Children will unscrew this one themselves: it closes the pen holder of a drawing toy and sets how low the marker hangs. One per toy, 100,000 a year.

Heights are above the paper, on the pen's axis. The holder is an ABS tube ending at 61, with a rounded right-hand thread ridge of three turns, pitch 2, 14 across and 13.2 at its root, the uppermost ending at 60. Round its foot lies a recess 17.0 across, with its floor at 52.6 and its mouth at 53.9; the cap's lower edge should turn in it and hide the joint.

The marker is 10 across, its tail at 90 with a 0.6 bevel at 45°, and a spring pushes it up with 1.5 N. It must stay centred. In the middle setting the cap's edge is at 53.6; it needs to go 1 lower, to a stop, and 3 higher.

With a pitch of 2 mm, half a turn lowers the nib by 1 mm until the edge meets the recess floor. That is fine enough by hand.

An internal thread usually asks for an unscrewing mould. I make the groove only 0.35 mm deep, so that the cap can be pushed off its core: it stretches by 0.7 / 13.4, about 5%, which warm polypropylene takes. Polypropylene also turns freely on the ABS ridge. The groove runs out at the mouth, so the thread starts easily.

The edge is 16.8 mm across, leaving 0.1 mm a side in the recess. A gate mark there would rub, so the gate goes in the middle of the top. Outside, the cap tapers to 13.1 mm and ends at 92.4, with a wall of about 1.3 mm over most of its length and a 1.4 mm top. Inside the top, a 45 degree cone meets the marker's bevel and centres its tail.

CAD program (build123d, mm):

```python
"""Pen cap. A cone in its top centres the marker's tail."""

from build123d import *

ARM_Z = 46.8
STUB_T = 4.4
BAR_TOP = STUB_T / 2
HUB_T = 4.7
HUB_GAP = 0.2
LEFT_FOREARM_Z = ARM_Z + HUB_T + HUB_GAP
THREAD_D, THREAD_PITCH, THREAD_ROOT_D, THREAD_R = 14, 2, 13.2, 0.8
NUT_D, NUT_DEPTH, NUT_R, NUT_SHIFT = THREAD_D + 0.14, 0.35, THREAD_R + 0.25, 0.15  # the groove; the load shifts it along the axis onto one flank
NUT_BORE = NUT_D - 2 * NUT_DEPTH
RING_TOP = LEFT_FOREARM_Z + BAR_TOP
CAP_D, CAP_TOP_D, CAP_Z, CAP_TOP = 16.8, 13.1, RING_TOP - 0.3, 92.4
TUBE_TURNS = 3
CAP_THREAD_END = 61.5
MARKER_D = 10
MARKER_L = 90
MARKER_BEVEL = 0.6


def turned(points):
    """A solid of revolution about z from (radius, height) corners."""
    with BuildPart() as solid:
        with BuildSketch(Plane.XZ):
            with BuildLine():
                Polyline(*points, close=True)
            make_face()
        revolve(axis=Axis.Z)
    return solid.part


def thread(end, turns, nut=False):
    """The right-handed ridge of a bolt about z, or the groove of its nut, turn by turn down from the height end."""
    crest, radius, shift = (NUT_D / 2, NUT_R, NUT_SHIFT) if nut else (THREAD_D / 2, THREAD_R, 0)
    with BuildSketch(Plane.XZ) as section:
        with Locations((crest - radius, 0)):
            Circle(radius)
        with Locations((THREAD_ROOT_D / 2 - 0.1, 0)):
            Rectangle(1, THREAD_PITCH, align=(Align.MIN, Align.CENTER), mode=Mode.INTERSECT)
    turn = Solid.sweep(section.sketch.face(), Wire([Edge.make_helix(THREAD_PITCH, THREAD_PITCH, crest)]), is_frenet=True)
    return [Pos(0, 0, end + shift - (k + 1) * THREAD_PITCH) * Rot(0, 0, 360 * end / THREAD_PITCH) * turn for k in range(turns)]


ceiling, tail = CAP_TOP - 1.4, MARKER_D / 2 - MARKER_BEVEL
with BuildPart() as cap:
    add(turned([(THREAD_D / 2 + 0.2, CAP_Z), (CAP_D / 2, CAP_Z), (CAP_TOP_D / 2, CAP_TOP - 0.9), (CAP_TOP_D / 2 - 0.9, CAP_TOP), (0, CAP_TOP), (0, ceiling),
                (tail - 0.1, ceiling), (tail, MARKER_L), (tail + 0.9, MARKER_L - 0.9), (NUT_BORE / 2 - 0.04, CAP_THREAD_END + 1.2), (NUT_BORE / 2 + 0.04, CAP_Z + 0.5)]))
    add(thread(CAP_THREAD_END, TUBE_TURNS + 2, nut=True), mode=Mode.SUBTRACT)

result = cap.part
```
